On unearthed supplies an electrician backs out a screw to part a surge arrester from earth, and this contact is the live end of that link. The screw comes through a 1.6 mm circuit board, square to it, out of an earthed nut set in the board, 4.2 mm across in its hole and 6 mm across on the board's far side; its plain pin, 2.3 mm across with a 20° point, lies 7.4 to 9.4 mm above the board's parts side when tightened. The contact is soldered in a round 2.8 mm hole 11 mm from the screw's axis, must press on the pin with at least 5 N a side without help from any plastic, and must keep 6.3 mm from the nut once the pin is out. We need 100,000 a year.

The pin arrives end-on and must be gripped by the metal alone, which suggests a sprung fork. I stamp it from 0.8 mm spring-hard phosphor bronze, with one punch for the slot so that its width holds.

The fork lies 8 mm above the board, within the pin's plain length and clear of the 6.3 mm asked. Its slot is 2.1 mm wide, so the 2.3 mm pin spreads each tine by 0.1 mm; the pin's point, 1.6 mm across at its tip, is narrower than the slot and finds its own way in as long as the slot lies within 0.25 mm of the screw's axis. The tail can turn further than that in its round hole, so a setting pin in the nut must centre the fork while the contact is soldered. Each tine is 1.2 mm wide and about 7 mm long from pin to root. That gives 3 × 110,000 × 0.115 × 0.1 / 7.2³ ≈ 10 N, and about 380 MPa at the root, which hard bronze bears.

The leg bends down at an inside radius of 2.4 mm, three thicknesses. Its 4.5 mm width stands on the board, and a 2.4 mm tail goes through the hole. On the far side the hole's edge lies 11 − 1.4 − 3 = 6.6 mm from the nut, so the solder lands may take up no more than 0.3 mm of the gap between them.

CAD program (build123d, mm):

```python
"""Link contact. Live end of an earthing link: a sprung fork that grips the pin of the side screw, whose axis is z. It is drawn unspread."""

import math
from build123d import *

LINK_GAP = 8
LINK_REACH = 11
LINK_SHEET, LINK_BEND = 0.8, 2.4
FORK_WIDTH, FORK_YS, FORK_SLOT, FORK_ROOT_Y = 4.5, (-2, 8), 2.1, 6.5  # the screw's pin spreads each tine by 0.1, at about 10 N
CONTACT_SHEET = 1
CONTACT_TAIL = 2.4
CONTACT_CORNER = 0.5
TAIL = 3
CUT = Mode.SUBTRACT


def side(x):
    """The plane at x that looks to the right; its coordinates are y and z."""
    return Plane.YZ.offset(x)


def level(z):
    """The plane at z that looks up; its coordinates are x and y."""
    return Plane.XY.offset(z)


def span(middle, size):
    return middle - size / 2, middle + size / 2


def patch(plane, us, vs, radius=0):
    """Sketch of a rectangle between two pairs of limits."""
    with BuildSketch(plane) as sketch:
        with Locations((sum(us) / 2, sum(vs) / 2)):
            Rectangle(abs(us[1] - us[0]), abs(vs[1] - vs[0]))
        if radius:
            fillet(sketch.vertices(), radius)
    return sketch.sketch


def bent_angle(plane, corner, legs, sheet, radius=None):
    """Sketch of sheet bent square, as a rule at an inside radius of one thickness: the outer corner, and the signed lengths of both legs."""
    (u, v), (du, dv), radius = corner, legs, radius or sheet
    inner = (u + math.copysign(sheet, du), v + math.copysign(sheet, dv))
    with BuildSketch(plane) as sketch:
        Polygon(corner, (u + du, v), (u + du, inner[1]), inner, (inner[0], v + dv), (u, v + dv), align=None)
        fillet(sketch.vertices().sort_by_distance((*corner, 0))[0], radius + sheet)
        fillet(sketch.vertices().sort_by_distance((*inner, 0))[0], radius)
    return sketch.sketch


def contact_leg(start, reach, height, width, sheet=CONTACT_SHEET, radius=None):
    """The rear of a contact: it runs back at a height over its board, bends down to it and ends in a solder tail."""
    top, back = height + sheet, reach + sheet / 2
    with BuildPart() as leg:
        extrude(bent_angle(side(0), (back, top), (start - back, -top), sheet, radius), width / 2, both=True)
        extrude(patch(level(0), span(0, CONTACT_TAIL), span(reach, sheet)), -TAIL)
    return leg.part


with BuildPart() as contact:
    extrude(patch(level(LINK_GAP), span(0, FORK_WIDTH), FORK_YS, CONTACT_CORNER), LINK_SHEET)
    add(contact_leg(0, LINK_REACH, LINK_GAP, FORK_WIDTH, LINK_SHEET, LINK_BEND))
    with BuildSketch(level(LINK_GAP)):
        SlotCenterPoint((0, 0), (0, FORK_ROOT_Y), FORK_SLOT)
    extrude(amount=LINK_SHEET, mode=CUT)

result = contact.part
```
